Please design the head that closes a grapple cylinder and guides its rod. Datum is the barrel's end face.

Going inward, the barrel has an M96 × 2 thread 22 mm long, then a thread relief and a lead-in chamfer, and from 29 mm in a smooth 90 mm bore. A 12 mm oil port opens into that bore, centred 48 mm in. The piston must stop against this part 54 mm in, with 159 kN, and the port must stay open then. Going outward, the rod's eye comes to within 18 mm of the barrel's end.

The rod is 56 mm, chromed, and brings in mud and bark dust. It also pushes sideways with about 10 kN when run right out. Oil pressure reaches 35 MPa. Dealers must be able to unscrew the part and renew its seals. A set screw in the barrel, 12 mm in, will lock it. One per cylinder, 150 a year.

Ductile iron turns cleanly and comes as hollow bar. Seats and seal grooves are cut in one chucking, so rod and barrel stay concentric.

From the oil side, the bore holds a 25 mm guide band, a U-cup seal and a wiper. The bore itself is 56.6 mm, so the rod runs on the band and not on the iron. On 56 × 25 mm, 10 kN presses with 7 MPa.

Outside, a groove for an 83 × 4 O-ring and a backup ring seals in the smooth bore, inward of the thread and the set screw. The last 12 mm is a 76 mm nose. It leaves a 7 mm ring of space under the port, so oil still gets in with the piston hard against it. The piston's 159 kN presses on the nose's end with about 100 MPa.

The flange is 110 mm wide and only 10 mm thick, which keeps 8 mm from the rod's eye. Four 8 mm holes in it take a pin spanner.

The model, in build123d:

```python
"""Gland. z = 0 is the face that seats on the barrel."""

from build123d import *

BORE, BARREL_D, ROD_D = 90, 110, 56                             # the barrel's bore and outside, and the rod
GUIDE_T = 1.5
CYL_RELIEF_W = 4
GLAND_THREAD, GLAND_THREAD_L, GLAND_FLANGE_T = 96, 22, 10
GLAND_LAND_L, GLAND_L, GLAND_NOSE_D, GLAND_BORE = 42, 54, 76, 56.6
GLAND_RING_Z = -35.5
GLAND_RING_W = 6.5
GLAND_RING_D = 83.6
WIPER_Z, WIPER_W, WIPER_D, WIPER_MOUTH_D = 5, 5, 64, 61                 # ISO 6195 groove
ROD_SEAL_Z, ROD_SEAL_W, ROD_SEAL_D = -7.5, 8, 66                        # ISO 5597 groove
ROD_GUIDE_Z, ROD_GUIDE_W = -28, 25
SPANNER_D = 8
SPANNER_DEPTH = 6
GLAND_SPANNER_PCD = 88


def section(points):
    """Half the section (r, z) of a round piece."""
    with BuildSketch(Plane.XZ) as sketch:
        with BuildLine():
            Polyline(*points, close=True)
        make_face()
    return sketch.sketch


def groove(r, floor_d, z, width):
    """The four corners of a groove about z, in rising order."""
    return [(r, z - width / 2), (floor_d / 2, z - width / 2), (floor_d / 2, z + width / 2), (r, z + width / 2)]


nose, land, thread, r, bore = GLAND_NOSE_D / 2, BORE / 2 - 0.04, GLAND_THREAD / 2, BARREL_D / 2, GLAND_BORE / 2
start = 1 - GLAND_THREAD_L
outside = [(nose - 1, -GLAND_L), (nose, 1 - GLAND_L), (nose, -GLAND_LAND_L), (land - 0.5, -GLAND_LAND_L), (land, 0.5 - GLAND_LAND_L),
           *groove(land, GLAND_RING_D, GLAND_RING_Z, GLAND_RING_W), (land, start), (thread - 1.5, start), (thread, start + 1.5),
           *groove(thread, GLAND_THREAD - 3, -CYL_RELIEF_W / 2, CYL_RELIEF_W)[:3], (r, 0), (r, GLAND_FLANGE_T - 1), (r - 1, GLAND_FLANGE_T)]
inside = [(bore + 1, -GLAND_L), (bore, 1 - GLAND_L), *groove(bore, ROD_D + 2 * GUIDE_T, ROD_GUIDE_Z, ROD_GUIDE_W), *groove(bore, ROD_SEAL_D, ROD_SEAL_Z, ROD_SEAL_W),
          *groove(bore, WIPER_D, WIPER_Z, WIPER_W)[:3], (WIPER_MOUTH_D / 2, WIPER_Z + WIPER_W / 2), (WIPER_MOUTH_D / 2, GLAND_FLANGE_T)]
with BuildPart() as gland:
    revolve(section(outside + inside[::-1]), Axis.Z)
    with Locations((0, 0, GLAND_FLANGE_T)), PolarLocations(GLAND_SPANNER_PCD / 2, 4):
        Hole(SPANNER_D / 2, SPANNER_DEPTH)

result = gland.part
```
